Each of a drone's two legs is a 16 mm tube that must come off by hand for transport, and this part holds its upper end under the airframe. The datum is the point where the leg's axis, splayed 20.5° outward, meets the level underside of a mounting block; the block has M3 threads at 15.7 mm fore and aft, 0.5 and 13.5 mm outward, in a recess that allows 39.6 mm fore and aft and 19.3 mm outward. The hull's side lies 12 mm inward of the datum at that level and draws away below it. The leg's top ends 11 mm down its axis, and at 31 mm an M5 hand screw from the inner side reaches through a 3.6 mm cross hole in the leg. The 8 kg aircraft may drop 100 mm onto both legs, outdoors and wet; the yearly need is 200.

The leg meets a level face 20.5° off square, so the part joins a level flange and a slanted socket in one piece. It is milled from 6061, since a drop puts 7.8 J into the two legs and a joint between flange and socket would be the weak place.

The socket is 16.1 mm wide and grips the leg over 28 mm, with a chamfer at its mouth so the tube finds its way in. The body is 24 mm wide, leaving about 4 mm of wall at the sides. On the inner side the wall is 7 mm, to give the M5 hand screw enough thread in aluminium.

The flange is 39 x 29 mm and 4 mm thick. Its four screws stand just outside the body, so their heads can be reached from below. Two shallow windows on the outer face save weight; the lower one leaves about 1.5 mm of wall, which the drop test must confirm.

CAD program (FreeCAD, mm):

```python
"""Leg bracket. Its origin is the hip, where the leg's axis meets the underside of the mounting block; z up the leg, y outward."""

import math
import FreeCAD as App
import Part
from FreeCAD import Vector

SPAR_Z = 365
CORNERS = [(1, -1), (-1, -1), (-1, 1), (1, 1)]  # signs of x and y for the four flange screws
M3_CLEAR = 3.4
BOND = 0.1
LEAD_IN = 0.4
WING_ROWS = [(58, 23, 26, 19, 14, 22.5), (94, 23, 26, 19, 14, 22.5), (124, 22, 26, 15.5, 6, 15), (160, 20, 27, 15, 4, 15), (210, 15, 30, 15, 4, 18), (255, 9, 33, 15, 4, 22), (300, 3, 37, 15, 4, 26)]
SKID_Z = 14
LEG_D = 16
SPLAY = 20.5
TEE_FLOOR = 10.5
HIP_Z = SPAR_Z - WING_ROWS[0][3]
LEG_REACH = (HIP_Z - SKID_Z) / math.cos(math.radians(SPLAY))
LEG_L = 333
LEG_TOP = LEG_REACH - TEE_FLOOR - LEG_L  # below the hip, along the leg
BRACKET_W, BRACKET_L, FLANGE_W, FLANGE_T, FLANGE_YS, LOCK_AT = 24, 39, 39, 4, (-10, 19), 31
HIP_SCREWS = [(sx * 15.7, 7 + sy * 6.5) for sx, sy in CORNERS]
BRACKET_BACK = 15


def sin(a):
    return math.sin(math.radians(a))


def cos(a):
    return math.cos(math.radians(a))


UP = Vector(0, 0, 1)
DOWN = Vector(0, 0, -1)
LEFT = Vector(0, 1, 0)


def rod(at, way, d, length):
    return Part.makeCylinder(d / 2, length, at, way)


def brick(xs, ys, zs):
    return Part.makeBox(xs[1] - xs[0], ys[1] - ys[0], zs[1] - zs[0], Vector(xs[0], ys[0], zs[0]))


def lead_in(at, way, d):
    """The chamfer at the mouth of a bore that runs that way."""
    return Part.makeCone(d / 2 + LEAD_IN, d / 2 - LEAD_IN, 2 * LEAD_IN, at, way)


LEVEL = App.Rotation(Vector(1, 0, 0), -SPLAY)  # the hip's level frame, seen from the leg's
BRACKET_HOLES = [*[rod(LEVEL.multVec(Vector(x, y, 0)), Vector(0, -sin(SPLAY), -cos(SPLAY)), M3_CLEAR, FLANGE_T) for x, y in HIP_SCREWS],
                 rod(Vector(0, -BRACKET_BACK, -LOCK_AT), LEFT, 5, BRACKET_BACK - LEG_D / 2 + 0.5)]  # M5 thread at its major diameter
LEG_SEAT, WINDOW_R = LEG_D + BOND, 1.8
BRACKET_WINDOWS = [(-16, 12, 5, 2), (-28.5, 13, 13, 2.5)]  # on the outer face: middle, width, height, depth


def level(y, z):
    return LEVEL.multVec(Vector(0, y, z))


half, (inner, outer) = BRACKET_W / 2, FLANGE_YS
crook = level((half + FLANGE_T * sin(SPLAY)) / cos(SPLAY), -FLANGE_T)

side = [Vector(0, -BRACKET_BACK, -BRACKET_L), Vector(0, half, -BRACKET_L), crook, level(outer, -FLANGE_T), level(outer, 0), level(inner, 0),
        level(inner, (inner * cos(SPLAY) + BRACKET_BACK) / -sin(SPLAY))]
bracket = Part.Face(Part.makePolygon(side + side[:1])).extrude(Vector(BRACKET_W, 0, 0))
bracket.translate(Vector(-half, 0, 0))
bracket = bracket.makeFillet(2.8, [e for e in bracket.Edges if e.CenterOfMass.distanceToPoint(crook) < 1e-3])

flange = brick((-FLANGE_W / 2, FLANGE_W / 2), FLANGE_YS, (-FLANGE_T, 0))
flange = flange.transformed(App.Placement(Vector(0, 0, 0), LEVEL).toMatrix())
bracket = bracket.fuse(flange).removeSplitter()

bracket = bracket.cut(rod(Vector(0, 0, -LEG_TOP), DOWN, LEG_SEAT, BRACKET_L))
bracket = bracket.cut(lead_in(Vector(0, 0, -BRACKET_L), UP, LEG_SEAT))

for z, w, h, deep in BRACKET_WINDOWS:
    window = brick((-w / 2, w / 2), (half - deep, half), (z - h / 2, z + h / 2))
    corners = [e for e in window.Edges if abs(e.CenterOfMass.y - (half - deep / 2)) < 1e-3]
    bracket = bracket.cut(window.makeFillet(WINDOW_R, corners))

for bore in BRACKET_HOLES:
    bracket = bracket.cut(bore)

result = bracket.removeSplitter()
Part.show(result)
```
